Design the end piece that joins a robot's forearm tube to its wrist housing. Positions run from the tube's end face toward the wrist. The tube is 75 mm across and bored to 70 mm for 21 mm; it has a keyway 3.02 mm wide and 1.5 mm deep at 180°, which runs 4.5 mm in from the end face. The housing's socket is 64 mm in bore, with its mouth at 2.5 mm and its floor at 10.8 mm. Eight radial M3 screws come in through it at 6.1 mm, the first at 22.5°, and it has a like keyway at 0° from the mouth to 6.1 mm. A rubber band 8 mm wide covers the seam from 2.1 mm. The wrist drive peaks at 28 N m, and wires pass through the middle. 4,000 are needed a year.

The piece has a spigot at each end and a narrow 75 mm land between them, flush with the tube and ending where the rubber band begins. It is turned from 6061-T6 tube.

The wrist spigot is 63.96 mm across and seats on the socket's floor. Its bore is 52 mm, so the wall is 6 mm and holds twelve pitches of M3. At 28 N m of twist each screw carries 28 / (8 × 0.032) = 109 N.

The other spigot, 69.9 mm across and 20 mm long, is bonded in the tube. The bond sees about 0.2 MPa, so its wall can be 2.5 mm. A 45° cone joins the two bores without a step between them. It starts 2.5 mm inside the tube, level with the tube's 6 mm key pin. If it started 5 mm nearer the wrist, the pin's inner end would stand up to 2 mm out of it, where the wires can catch. Here the pin's end is buried by at least 2.5 mm, and its hole, 1.5 mm deeper than the pin, stays closed by 1 mm of metal.

A reamed 2.98 mm hole in each spigot holds a pressed key pin, one at 0° and one at 180°, so wrist and forearm go together at one angle only.

The part in CadQuery (millimetres):

```python
"""Forearm plug. z = 0 is level with the wrist screws, 6.1 mm from the tube's end face, and z points into the tube."""

import cadquery as cq

NARROW_BAND = 8
SPIGOT_R, SPIGOT_DEPTH, SLEEVE_END, WRIST_SCREWS, WRIST_SCREW_R = 32, 4.7, 3.6, 8, 36.6
KEY_PIN = (3, 6)
KEY_PROUD = 1
KEY_HOLE = 6.5
KEY_TIGHT = KEY_PIN[0] - 0.02
SEAM_KEY_Z = 1.8
LAP_KEY_Z = 2.5
FOREARM_TUBE_D = 75
TUBE_WALL = {FOREARM_TUBE_D: 3}
COLLAR_LAP = 20


def wrist_holes():
    """Eight radial holes, tapped M3."""
    hole = cq.Workplane("YZ", origin=(WRIST_SCREW_R - 11, 0, 0)).circle(1.5).extrude(11)
    holes = cq.Workplane()
    for k in range(WRIST_SCREWS):
        holes = holes.add(hole.rotate((0, 0, 0), (0, 0, 1), (k + 0.5) * 360 / WRIST_SCREWS))
    return holes.combine()


def key_hole(r, z, angle=0):
    """The hole for the pin that stands out of a spigot of radius r."""
    hole = cq.Workplane("YZ", origin=(r - KEY_HOLE, 0, z)).circle(KEY_TIGHT / 2).extrude(KEY_HOLE + KEY_PROUD)
    return hole.rotate((0, 0, 0), (0, 0, 1), angle)


def lap_r(tube):
    """The bore in each end of a tube."""
    return tube / 2 - TUBE_WALL[tube] + 0.5


PLUG_LAND = SLEEVE_END + 2.5


def forearm_plug_section():
    spigot, lap, outer, end = SPIGOT_R - 0.02, lap_r(FOREARM_TUBE_D) - 0.05, FOREARM_TUBE_D / 2, PLUG_LAND + COLLAR_LAP
    return [(26, -SPIGOT_DEPTH), (spigot - 0.5, -SPIGOT_DEPTH), (spigot, 0.5 - SPIGOT_DEPTH), (spigot, NARROW_BAND / 2), (outer, NARROW_BAND / 2), (outer, PLUG_LAND),
            (lap, PLUG_LAND), (lap, end - 1), (lap - 0.5, end), (lap - 2.5, end), (lap - 2.5, PLUG_LAND + 9), (26, PLUG_LAND + LAP_KEY_Z)]  # the cone starts level with the tube's key pin, and leaves its hole blind


result = (
    cq.Workplane("XZ")
    .polyline(forearm_plug_section())
    .close()
    .revolve(360, (0, 0, 0), (0, 1, 0))
    .cut(wrist_holes())
    .cut(key_hole(SPIGOT_R, SEAM_KEY_Z))
    .cut(key_hole(lap_r(FOREARM_TUBE_D), PLUG_LAND + LAP_KEY_Z, 180))
)
```
